Each track pod of a toy robot has a long recess in its outer side. A trim piece fills the recess's edge and makes the flat side look like a track running round a frame.

Requirements, from the middle of the recess's floor:

- Recess: round-ended, 71 mm long and 21 high at its mouth, 2.3 deep, opening outward by 0.6 degrees.
- Two holes through the 1.5 mm floor, 2.3 across, 18 mm to each side and 8.4 below the middle. Nothing may reach past the floor's inner face, since the drive lies behind it.
- It may stand up to 1 mm proud of the pod.
- Contrast colour that survives being rubbed along walls and furniture.
- No sharp outer edge for a child's hand.
- One for each side of the robot, the same piece: 200,000 a year.

Rubbing rules out paint, so the ring is moulded in black ABS and its colour goes right through. ABS also glues well.

It measures 70.8 x 20.8 mm, which leaves just under 0.1 mm all round at the recess's floor. The band is 4.5 mm wide. Its face stands 2.5 mm above the floor, 0.2 proud of the pod, and falls to 0.7 at the inner edge. This slope makes the shallow recess look deeper. The outer edge is rounded by 0.5 mm.

Two pegs, 2 mm across at the root, enter the floor's holes and give the glue a hold. They're 1.4 mm long in a 1.5 mm floor, so they stay clear of the drive.

The ring is symmetrical from end to end, so one mould serves both sides of the robot.

The part in CadQuery (millimetres):

```python
"""Side ring. About the middle of the recess's floor; the face looks along +x."""

import cadquery as cq

WALL = 1.5
PLAY = 0.1
POD_Y = -0.7
POD_Z = 22
RING_R, RING_BORE, RING_SPAN, RING_SINK = 10.4, 5.9, 50, 2.3
RING_PEGS = [(POD_Y + s * 18, POD_Z - 8.4) for s in (1, -1)]


def oblong(profile, span):
    """A profile (height, radius) run round two half circles that lie span apart."""
    side = cq.Workplane("XZ").placeSketch(profile).extrude(span / 2, both=True)
    end = cq.Workplane("XZ", origin=(0, -span / 2, 0)).placeSketch(profile).revolve(180, (0, 0), (1, 0))
    half = side.union(end)
    return half.union(half.rotate((0, 0, 0), (1, 0, 0), 180))


profile = (
    cq.Sketch()
    .polygon([
        (0, RING_BORE),
        (0.7, RING_BORE),
        (RING_SINK + 0.2, RING_BORE + 2),
        (RING_SINK + 0.2, RING_R),
        (0, RING_R),
        (0, RING_BORE),
    ])
    .vertices("<<Y[1]")
    .fillet(1.5)
    .reset()
    .vertices(">X and >Y")
    .fillet(0.5)
    .reset()
)

peg = cq.Solid.makeCone(2 / 2, 1.9 / 2, WALL - PLAY, dir=cq.Vector(0, 0, -1))
pegs = (
    cq.Workplane("YZ")
    .pushPoints([(y - POD_Y, z - POD_Z) for y, z in RING_PEGS])
    .eachpoint(lambda loc: peg.moved(loc), True)
)

ring = oblong(profile, RING_SPAN).union(pegs)

result = ring
```
